- Shows the reading on a small vacuum gauge with a white dial, turning 270° in liquid.
- Hub: 2.6 mm shank through the pointer, with a 4.5 mm head in front and a rim spread to 3.2 mm behind; the shank's length can suit the pointer.
- Scales: two rings of marks, from 13.2 to 15.8 mm and from 16.2 to 18.8 mm from the axis. The finest marks are 0.4 mm wide.
- Zero stop: a 1.4 mm pin on a 15.5 mm radius, touching the pointer's side.
- Free space: 2.1 mm to the dial behind; 22 mm radius.
- The hairspring gives only 0.001 N mm per radian, and the gauge may be mounted at any angle, so weight must not move the reading.
- Annual quantity 20,000.

With so weak a hairspring, balance decides the shape. The needle side alone would pull with about 0.0015 N mm in air, as much as the spring gives in 1.5 radians. A tail 11 mm long, widening to 2.8 mm, balances it: outside the eye the two sides' area moments are 141 and 142 mm³, within 1%.

The tip reaches 18 mm, across the inner scale and into the outer one. The needle narrows to 0.7 mm and its sides run parallel from 13.5 mm outward, so the stop pin meets a straight edge.

A 5.6 mm eye round the 2.6 mm hole gives the hub's head and spread rim flat metal to clamp.

It is blanked from 0.4 mm aluminium 5052-H32: light, and stiff enough to stay flat. Black paint stands out on the white dial. One flat outline needs one blanking tool and no bending.

CAD program (CadQuery, mm):

```python
"""Pointer."""

import cadquery as cq

POINTER_T = 0.4
POINTER_TIP = 18
POINTER_TAIL = 11
NEEDLE_W = 0.7
POINTER_EYE = 5.6
HUB_SHANK = 2.6
PIN_R = 15.5

side = [(-POINTER_TAIL, 1.4), (0, 0.9), (PIN_R - 2, NEEDLE_W / 2), (POINTER_TIP, NEEDLE_W / 2)]

needle = cq.Workplane("XY").polyline([(x, -y) for x, y in side] + side[::-1]).close().extrude(POINTER_T)
eye = cq.Workplane("XY").circle(POINTER_EYE / 2).extrude(POINTER_T)
bore = cq.Workplane("XY").circle(HUB_SHANK / 2).extrude(POINTER_T)

result = needle.union(eye).cut(bore)
```
